One shaft carries a servo motor's rotor, drives the machine and turns the encoder. Positions count rearward from the mounting face.

- Drive end: 24 h6, from −58 to −18, for an 8 × 7 × 25 mm key, with an M5 thread 12 mm deep.
- Optional lip seal: on 28 mm, from −5.5 to 1.5.
- Front bearing: 30 mm bore, 3.5 to 19.5, held both ways; only 2 mm is free ahead of it.
- Rotor core with end rings: 36 mm bore, 24.6 to 93.4, pressed on from the front. A tab in the core's bore, 5 mm wide and 2 high, sets its angle.
- Rear bearing: 25 mm bore, 107 to 122, pressed on from behind.
- Encoder hub: 8 mm bore, 9 mm deep from 129, drawn on by an M4 screw.
- Loads: 980 N across the tip, 343 N lengthwise, 28.7 N m peak, 3000 rpm.
- 20,000 a year.

Steps from both ends toward a collar let everything slide on in order, so the shaft is turned from C45 bar. The drive end, the seal's 28 mm land, both bearing seats and the 7.98 mm encoder stub are ground between centres, with run-out grooves for the wheel. For those centres both tapped holes open in a 60° countersink, 7 mm across at the M5 and 5.8 mm at the M4. In a plain hole, or one with a 0.3 mm edge break, a centre would bear only on the thread's edge, and the seats could be ground out of true. The M4 countersink takes 1.6 mm of thread, and leaves 5.4 of the 7 mm that the encoder's screw reaches in.

The collar, 40 mm across and 3 long, stops the rotor core at 93.4. The core's seat is knurled to 36.06 mm for the press, and a slot 5.1 mm wide takes the tab.

In the 2 mm ahead of the front bearing there is room only for a circlip. Its groove, 26.6 mm across, lies behind the seal's land. With 980 N at the tip, bending stress is highest here: 980 × 61.5 / 1848 = 33 MPa, low for C45 even with the notch.

The keyway is 7.97 mm wide, so the key sits tight, and it is open at the tip. A taper on the 28 mm shoulder leads a seal's lip on. At 3000 rpm the lip rubs at π × 0.028 × 50 = 4.4 m/s, and above 4 m/s it needs a shaft of 55 HRC: a land only turned, and soft, would wear and leak. Any motor may be given the seal, so on every shaft the land behind the taper is induction-hardened to at least 55 HRC from −8 to 0, before any grinding, and then plunge-ground over its whole length to Ra 0.2 to 0.8 µm. The lip runs near −3, well inside the hardened band. The band ends 1.9 mm short of the circlip's groove, to keep that notch tough, and the groove gives the wheel its run-out.

The part in CadQuery (millimetres):

```python
"""Shaft. The core's seat is knurled, and slotted for the packs' tabs"""

import math
import cadquery as cq

LEAD_IN = 0.5
EDGE_BREAK = 0.3  # on cut edges that a hand meets
PITCH = {2: 0.4, 2.5: 0.45, 3: 0.5, 4: 0.7, 5: 0.8, 6: 1}
FRONT_BEARING, FRONT_BEARING_Z = (30, 62, 16), 3.5  # 6206, locating
REAR_BEARING, REAR_BEARING_Z = (25, 52, 15), 107  # 6205, floating
FRONT_BEARING_END = FRONT_BEARING_Z + FRONT_BEARING[2]
SEAT_OVERSIZE = 0.01
SHAFT_CLIP = dict(groove=26.6, t=1.5, lug=4.9, back=3.2, hole=2, wide=4, gap=4.2, tabs=4)  # DIN 983 28 x 1.5
CLIP_PLAY = 0.1
STACK_Z, SHEET, SHEETS = 26.5, 0.5, 130  # each pack is gauged, and sheets are added or left out until it is within 0.25 of its height
STACK_L = SHEET * SHEETS
STACK_END = STACK_Z + STACK_L
CORE_BORE = 36
TAB_W = 5
TAB_H = 2
TAB_PLAY = 0.1
BALANCE_T = 1.9
SHAFT_OUT, END_D, END_L, SHOULDER_D = 58, 24, 40, 28
SEAL_LEAD_L, SEAL_LEAD = 2.5, 0.6  # the land behind it is hardened from -8 to 0, and plunge-ground all along
KEY_W, KEY_H, KEY_L, KEY_DEPTH, KEY_BACK = 8, 7, 25, 4, 1.5
KEYWAY_W = KEY_W - 0.03  # DIN 6885 tight seat, P9
END_SCREW, END_THREAD = 5, 12
CENTRE_MOUTH = {4: 5.8, 5: 7}  # across the countersinks that take the grinder's centres
KNURL_FIT = 0.06  # the knurled seat over the core's bore
STOP_D, STOP_T, NECK_D, TAIL_D = 40, 3, 31, 20
TAIL_END, STUB_D, STUB_L, STUB_PLAY, CENTRE_SCREW, CENTRE_THREAD = 129, 8, 8, 0.02, 4, 10.5
RUNOUT_W, RUNOUT_DEPTH = 1.6, 0.2  # run-out for the grinding wheel


def lean(depth, angle):
    """What a face gives way over a depth, at that draft."""
    return depth * math.tan(math.radians(angle))


def half_section(corners):
    """A sketch through corners (r, z), to be revolved about z."""
    return cq.Workplane("XZ").polyline(corners).close()


def revolved(corners):
    """The solid of a half section."""
    return half_section(corners).revolve(360, (0, 0, 0), (0, 1, 0))


def drill_depth(size, thread):
    """A blind hole is drilled this deep for that length of thread."""
    return thread + 2.5 * PITCH[size]


def tapped_hole(size, thread):
    """A blind tapped hole that runs down from z = 0 and ends in the drill's point."""
    core, depth = (size - PITCH[size]) / 2, drill_depth(size, thread)
    return revolved([(0, 0), (size / 2, 0), (size / 2, -thread), (core, -thread), (core, -depth), (0, -depth - lean(core, 20))])


def centred_mouth(size):
    """The 60-degree countersink for a centre, at the mouth of a tapped hole that runs down from z = 0."""
    core, rim = (size - PITCH[size]) / 2, CENTRE_MOUTH[size] / 2
    depth = lean(rim - core, 60)
    return revolved([(0, 0), (rim, 0), (core, -depth), (0, -depth)])


CORE_SEAT_START, STOP_Z = STACK_Z - BALANCE_T - 0.6, STACK_END + BALANCE_T
GROUND_SEATS = [  # diameter, from, to
    (END_D, -SHAFT_OUT, END_L - SHAFT_OUT),
    (FRONT_BEARING[0] + SEAT_OVERSIZE, FRONT_BEARING_Z, FRONT_BEARING_END),
    (REAR_BEARING[0] + SEAT_OVERSIZE, REAR_BEARING_Z, REAR_BEARING_Z + REAR_BEARING[2] + 1),
    (STUB_D - STUB_PLAY, TAIL_END, TAIL_END + STUB_L),
]


def shaft_corners(stock=0.0):
    """The shaft's outline (r, z) from the tip to the stop collar, and from there to the stub; stock is left on the ground seats, but not on the seal's land, which needs it as well."""
    (end, tip, shoulder), (front, front_from, front_to), (rear, rear_from, rear_to), (stub, _, stub_end) = [(d / 2 + stock, a, b) for d, a, b in GROUND_SEATS]
    core, c = (CORE_BORE + KNURL_FIT) / 2, LEAD_IN
    drive_end = [
        (end - stock - 1, tip), (end, tip + 1 + stock), (end, shoulder), (SHOULDER_D / 2 - SEAL_LEAD, shoulder), (SHOULDER_D / 2, shoulder + SEAL_LEAD_L),
        (SHOULDER_D / 2, front_from), (front - stock - c, front_from), (front, front_from + c + stock), (front, front_to),
        (core - c, front_to), (core, CORE_SEAT_START), (core, STOP_Z), (STOP_D / 2 - c, STOP_Z), (STOP_D / 2, STOP_Z + c)]
    encoder_end = [
        (STOP_D / 2, STOP_Z + STOP_T - c), (STOP_D / 2 - c, STOP_Z + STOP_T), (NECK_D / 2, STOP_Z + STOP_T), (NECK_D / 2, rear_from - c), (NECK_D / 2 - c, rear_from),
        (rear, rear_from), (rear, rear_to - c - stock), (rear - stock - c, rear_to), (TAIL_D / 2, rear_to), (TAIL_D / 2, TAIL_END - c), (TAIL_D / 2 - c, TAIL_END),
        (stub, TAIL_END), (stub, stub_end - c - stock), (stub - stock - c, stub_end)]
    return drive_end, encoder_end


SHAFT_GROOVES = [  # floor diameter, from, to
    (END_D - 2 * RUNOUT_DEPTH, END_L - SHAFT_OUT - RUNOUT_W, END_L - SHAFT_OUT),
    (SHAFT_CLIP["groove"], FRONT_BEARING_Z - SHAFT_CLIP["t"] - CLIP_PLAY, FRONT_BEARING_Z),
    (FRONT_BEARING[0] - 2 * RUNOUT_DEPTH, FRONT_BEARING_END - RUNOUT_W, FRONT_BEARING_END),
    (REAR_BEARING[0] - 2 * RUNOUT_DEPTH, REAR_BEARING_Z, REAR_BEARING_Z + RUNOUT_W),
    (STUB_D - 2 * RUNOUT_DEPTH, TAIL_END, TAIL_END + RUNOUT_W),
]
KEYWAY_END = KEY_BACK + KEY_L - SHAFT_OUT  # centre of its round end
TAB_SLOT_W, TAB_SLOT_FLOOR = TAB_W + TAB_PLAY, CORE_BORE / 2 - TAB_H - 2 * TAB_PLAY

drive_end, encoder_end = shaft_corners()
shaft = revolved([(0, -SHAFT_OUT), *drive_end, *encoder_end, (0, TAIL_END + STUB_L)])
for floor, start, end in SHAFT_GROOVES:
    shaft = shaft.cut(revolved([(floor / 2, start), (STOP_D / 2, start), (STOP_D / 2, end), (floor / 2, end)]))

keyway = (
    cq.Workplane("XZ", origin=(0, END_D / 2 - KEY_DEPTH, KEYWAY_END - KEY_L))
    .slot2D(2 * KEY_L + KEYWAY_W, KEYWAY_W, 90)
    .extrude(-KEY_H)
)
keyway_rim = cq.selectors.BoxSelector(
    (-KEY_W / 2 - 1, END_D / 2 - 1, -SHAFT_OUT),
    (KEY_W / 2 + 1, END_D / 2 + 1, KEYWAY_END + KEY_W / 2 + 1),
    boundingbox=True,
)
shaft = shaft.cut(keyway).edges(keyway_rim).chamfer(EDGE_BREAK)

tab_slot = cq.Workplane("XY", origin=(0, TAB_SLOT_FLOOR, FRONT_BEARING_END)).box(
    TAB_SLOT_W, STOP_D, STOP_Z + STOP_T - FRONT_BEARING_END, centered=(True, False, False)
)
shaft = shaft.cut(tab_slot)

for tool in (tapped_hole(END_SCREW, END_THREAD), centred_mouth(END_SCREW)):
    shaft = shaft.cut(tool.rotate((0, 0, 0), (1, 0, 0), 180).translate((0, 0, -SHAFT_OUT)))
for tool in (tapped_hole(CENTRE_SCREW, CENTRE_THREAD), centred_mouth(CENTRE_SCREW)):
    shaft = shaft.cut(tool.translate((0, 0, TAIL_END + STUB_L)))

result = shaft
```
